- Gold marker for one hour on a black clock dial, seen from the front at several metres.
- It sits over a 2.6 mm hole drilled through the dial. The dial is 8 mm thick and closed behind by another board.
- Datum: the dial's front face on the hole's axis. The hour hand sweeps past 14 mm above it.
- On either side, 15.4 mm away, is a 7 mm round minute dot. The marker must look clearly larger than the dots and leave them uncovered.
- No load but a duster and handling during assembly. It must not come loose in a heated room.
- Twelve to a clock, 60,000 a year.

At 60,000 a year, a small domed marker suits moulding. I use ABS, painted gold.

It is 13 mm across, nearly twice a minute dot, and its edge stops 5.4 mm short of the next one. At 4.5 mm high it stays well below the hour hand. A solid dome of that height would sink as it cools and spoil the shine, so the back is hollowed to leave 1.8 mm of wall. A straight land 0.8 mm high round the foot gives the gate a place below the dome.

One central stem is glued into the hole. It reaches 5 mm into the 8 mm dial, so it cannot touch the board behind and hold the marker off. The stem starts at 2.5 mm and tapers by 0.5° a side, which frees it from the mould and leaves room for glue. A round marker needs nothing to stop it turning.

The model, in CadQuery:

```python
"""Hour stud."""

from math import asin, degrees, radians, tan
import cadquery as cq

HOUR_STUD = (13, 4.5)
PEG_D = 2.5
STEM_L = 5
STUD_WALL = 1.8
STUD_LAND = 0.8
FIT_DRAFT = 0.5


def dome(d, height):
    ball = (d * d / 4 + height * height) / (2 * height)
    base_angle = degrees(asin((ball - height) / ball))
    return (
        cq.Workplane("XY")
        .sphere(ball, angle1=base_angle, angle2=90)
        .translate((0, 0, height - ball))
    )


def drafted_peg(d, root, length, draft):
    tip_r = d / 2 - length * tan(radians(draft))
    return cq.Workplane(
        obj=cq.Solid.makeCone(
            d / 2, tip_r, length, cq.Vector(0, 0, root), cq.Vector(0, 0, -1)
        )
    )


def stud(d, height):
    root = height - STUD_WALL / 2
    return (
        cq.Workplane("XY")
        .circle(d / 2)
        .extrude(STUD_LAND)
        .union(dome(d, height - STUD_LAND).translate((0, 0, STUD_LAND)))
        .cut(dome(d - 2 * STUD_WALL, height - STUD_WALL))
        .union(drafted_peg(PEG_D, root, root + STEM_L, FIT_DRAFT))
    )


result = stud(*HOUR_STUD)
```
